In a robot's head a small camera tilts between two upright walls, and this is the right-hand one, which holds the motor. From the tilt axis at mid-width (x right, y back, z up): the motor's ears, 5.6 wide, lie on x 9 with 2 mm screws at (y 9.4, z 7.3) and (−1.6, −11.8), and its Ø6 collar is on the axis; the left wall's inner face, x −7, has Ø4.65 sockets 0.8 deep with screws at (13.5, −11) and (3.4, 9.2); a circuit board's top is at z −15.2, with a screw at (x 12.5, y 19) and a Ø2 dowel at (12.5, 5); the eye board's back is at y −8.5, with a screw at (x 12.5, z −6) and a Ø1.6 peg at (12.5, −9.7). The camera's 6 mm wide flexible lead hangs at mid-width; torque peaks at 11 mN·m in air at about 55 °C, and the yearly need is 10,000.

Nearly everything here lies along the tilt axis, so the ABS mould opens that way. Only the eye board's screw hole needs a side pin. The slots for the foot's screw and dowel and for the eye peg run open to the outside, and form without slides.

The wall is 2 mm thick, from x 7 to x 9. Two posts grow from it across the camera's space and end in the left wall's sockets, so one moulding sets the distance between the walls. They are cored from the motor's side, with 6 mm left for thread.

The motor's collar centres in a 6.2 mm hole. Bosses behind its ears give the screws 4.6 mm of depth and stop at x 4.4, which is 1.4 mm clear of the flexible lead. The foot starts behind the motor's lower ear, so it has room for one screw, and the dowel locates it in front.

CAD program (CadQuery, mm):

```python
"""Motor cheek. The tilt axis runs along x at y = -8, z = 94; x = 0 is mid-width."""

import math
import cadquery as cq

WALL = 2
DRAFT, STRAIGHT_PIN = 0.6, 5.2  # degrees on bosses and ribs; the depth of hole that goes without
PILOT, CLEAR, BOSS, GRIP = 1.6, 2.3, 4.5, 6  # the grip is the pilot's depth in a long, cored post
ROOT = 0.5
PROCESSOR_Z = 77.6
PROCESSOR_T = 1.2
PROCESSOR_TOP = PROCESSOR_Z + PROCESSOR_T
CHEEK_SCREW_X = 12.5
CHEEK_SCREW_YS = (-9, 11)
DOWEL_D = 2
DOWEL_Y = -3
TILT_Y = -8
TILT_Z = 94
TILT_MOTOR = dict(can=16, high=14, offset=4.5, pitch=22, ear=5.6, ear_t=0.6, hole=2.3, boss=6, boss_h=1, shaft=3, long=8, flats=2, flats_l=5, cover=9, cover_out=11)
TILT_MOTOR_LEAN = 30  # the can lies behind and under the axis
CHEEK_X, CHEEK_OUT, CHEEK_BACK, CHEEK_RIM = 7, 15.5, 9, 3.5
FOOT_FRONTS, FOOT_BACK = {-1: -11.8, 1: -6.2}, 14  # the right foot ends behind the motor's ear
CHEEK_FACE, TILT_BOSS_X = CHEEK_X + WALL, 4.4  # the bosses stay 1.4 off the camera's lead
SPACERS, SPACER_SINK = ((5.5, 83), (-4.6, 103.2)), 0.8  # (y, z) of two posts that set the cheeks apart
EYE_BOARD_Y = -16.5
FACE_OUTLINE = ((17.9, 82), (17.9, 98.8), (14.6, 102.4), (5.8, 102.4), (5.8, 86.5))  # (x, z) of one half, round the notch for the lens
EYE_SCREW_X = 12.5
EYE_SCREW_Z = 88
EYE_BLOCK = 4
EYE_PEG_D, EYE_PEG_Z, FLANGE_T = 1.6, 84.3, 1.5


def heading(angle):
    return math.cos(math.radians(angle)), math.sin(math.radians(angle))


CHEEK_SCREWS = [(side * CHEEK_SCREW_X, y) for side in (-1, 1) for y in CHEEK_SCREW_YS if y > FOOT_FRONTS[side]]
TILT_MOTOR_PLANE = cq.Plane((CHEEK_FACE, TILT_Y, TILT_Z), xDir=(0, *heading(270 - TILT_MOTOR_LEAN)), normal=(-1, 0, 0))
TILT_SCREWS = [TILT_MOTOR_PLANE.toWorldCoords((side * TILT_MOTOR["pitch"] / 2, -TILT_MOTOR["offset"], 0)).toTuple()[1:] for side in (-1, 1)]  # (y, z)


def across(y, z):
    """A place on the cheek, with its axis along x."""
    return cq.Location(cq.Plane.named("YZ", (0, y, z)))


def turned(at, *corners):
    """A solid of revolution through (radius, height) corners; a third figure rounds its corner."""
    section = cq.Sketch().polygon([corner[:2] for corner in (*corners, corners[0])])
    for r, z, radius in (corner for corner in corners if len(corner) == 3):
        section = section.vertices(cq.selectors.NearestToPointSelector((r, z, 0))).fillet(radius).reset()
    return cq.Workplane("XZ").placeSketch(section).revolve(360, (0, 0), (0, 1)).val().moved(at)


def taper(length):
    return abs(length) * math.tan(math.radians(DRAFT))


def boss(d, root, tip, at):
    """An upright boss with draft, d across at its tip."""
    r = d / 2
    return turned(at, (0, root), (r + taper(tip - root), root), (r, tip), (0, tip))


def post(d, root, tip, at):
    """A boss that stands on a flat wall with a rounded root."""
    foot, sunk = d / 2 + taper(tip - root), root - math.copysign(0.2, tip - root)
    return turned(at, (0, sunk), (foot + 1.1 * ROOT, sunk), (foot + 1.1 * ROOT, root), (foot, root, ROOT), (d / 2, tip), (0, tip))


def pilot(d, mouth, floor, at):
    """A cored hole with a lead-in at its mouth. A deep one has draft, and is d across a third of the way in."""
    lead, depth = math.copysign(0.3, floor - mouth), abs(floor - mouth)
    draw = taper(depth) if depth > STRAIGHT_PIN else 0
    return turned(at, (0, mouth), (d / 2 + draw / 3 + 0.3, mouth), (d / 2 + draw / 3, mouth + lead), (d / 2 - 2 * draw / 3, floor), (0, floor))


def rib(length, width, root, tip, y, z):
    """A rib along x with draft, length by width at its tip."""
    grow = 2 * taper(tip - root)
    return (
        cq.Workplane("YZ", origin=(root, y, z))
        .rect(length + grow, width + grow)
        .workplane(offset=tip - root)
        .rect(length, width)
        .loft(ruled=True)
    )


def open_slot(plane, x, y, width):
    """A slot for a screw or a peg, that widens away from the middle."""
    out, half = math.copysign(CHEEK_OUT - CHEEK_FACE, x), width / 2
    return (
        plane.moveTo(x, y - half)
        .lineTo(x + out, y - half - 0.2)
        .lineTo(x + out, y + half + 0.2)
        .lineTo(x, y + half)
        .threePointArc((x - math.copysign(half, x), y), (x, y - half))
        .close()
    )


def eye_pilot(side):
    at = cq.Location(cq.Plane.named("XZ", (side * EYE_SCREW_X, 0, EYE_SCREW_Z)))
    return pilot(PILOT, -EYE_BOARD_Y, -EYE_BOARD_Y - EYE_BLOCK, at)


def cheek(side, outline):
    """A side wall of the tilt unit, with a foot, and a block and a flange for the eye board; their slots open outward."""
    root, tip, draw = side * CHEEK_FACE, side * CHEEK_OUT, taper(CHEEK_OUT - CHEEK_FACE)
    front, flange = FOOT_FRONTS[side], FACE_OUTLINE[0][1]
    start = (EYE_BOARD_Y, PROCESSOR_TOP)
    plate = (
        cq.Sketch()
        .polygon([start, (CHEEK_BACK, PROCESSOR_TOP), *outline, (EYE_BOARD_Y, TILT_Z + 5), start])
        .vertices("not <Y")
        .fillet(2)
        .reset()
    )
    wall = cq.Workplane("YZ", origin=(side * CHEEK_X, 0, 0)).placeSketch(plate).extrude(side * WALL)
    for y, z, long, high in (((front + FOOT_BACK) / 2, PROCESSOR_TOP + WALL / 2, FOOT_BACK - front, WALL), (EYE_BOARD_Y + EYE_BLOCK / 2, EYE_SCREW_Z, EYE_BLOCK, BOSS),
                             (EYE_BOARD_Y + FLANGE_T / 2, (flange + EYE_SCREW_Z) / 2, FLANGE_T, EYE_SCREW_Z - flange)):
        wall = wall.union(rib(long - 2 * draw, high - 2 * draw, root, tip, y, z))
    foot = cq.Workplane("XY", origin=(0, 0, PROCESSOR_TOP))
    for x, y in CHEEK_SCREWS:
        if x * side > 0:
            wall = wall.cut(open_slot(foot, x, y, CLEAR).extrude(WALL))
    foot = cq.Workplane("XY", origin=(0, 0, PROCESSOR_TOP))
    wall = wall.cut(open_slot(foot, side * CHEEK_SCREW_X, DOWEL_Y, DOWEL_D + 0.2).extrude(WALL))
    board = cq.Workplane("XZ", origin=(0, EYE_BOARD_Y, 0))
    wall = wall.cut(open_slot(board, side * EYE_SCREW_X, EYE_PEG_Z, EYE_PEG_D + 0.2).extrude(-FLANGE_T))
    return wall.cut(eye_pilot(side))


(ear_y, ear_z), (post_y, post_z), end = TILT_SCREWS[0], SPACERS[1], -CHEEK_X - SPACER_SINK
right = cheek(1, [(CHEEK_BACK, SPACERS[0][1] + CHEEK_RIM), (ear_y + CHEEK_RIM, ear_z + CHEEK_RIM - 1), (post_y + CHEEK_RIM, post_z + CHEEK_RIM), (post_y - CHEEK_RIM, post_z + CHEEK_RIM)])
for at in TILT_SCREWS:
    right = right.union(boss(BOSS, CHEEK_X, TILT_BOSS_X, across(*at)))
    right = right.cut(pilot(PILOT, CHEEK_FACE, TILT_BOSS_X, across(*at)))
right = right.cut(pilot(TILT_MOTOR["boss"] + 0.2, CHEEK_FACE, CHEEK_X, across(TILT_Y, TILT_Z)))
for at in SPACERS:
    right = right.union(post(BOSS, CHEEK_X, end, across(*at)))
    right = right.cut(pilot(PILOT, end, end + GRIP, across(*at)))
    right = right.cut(boss(CLEAR, CHEEK_FACE, end + GRIP, across(*at)))  # cored from the motor's side

result = right
```
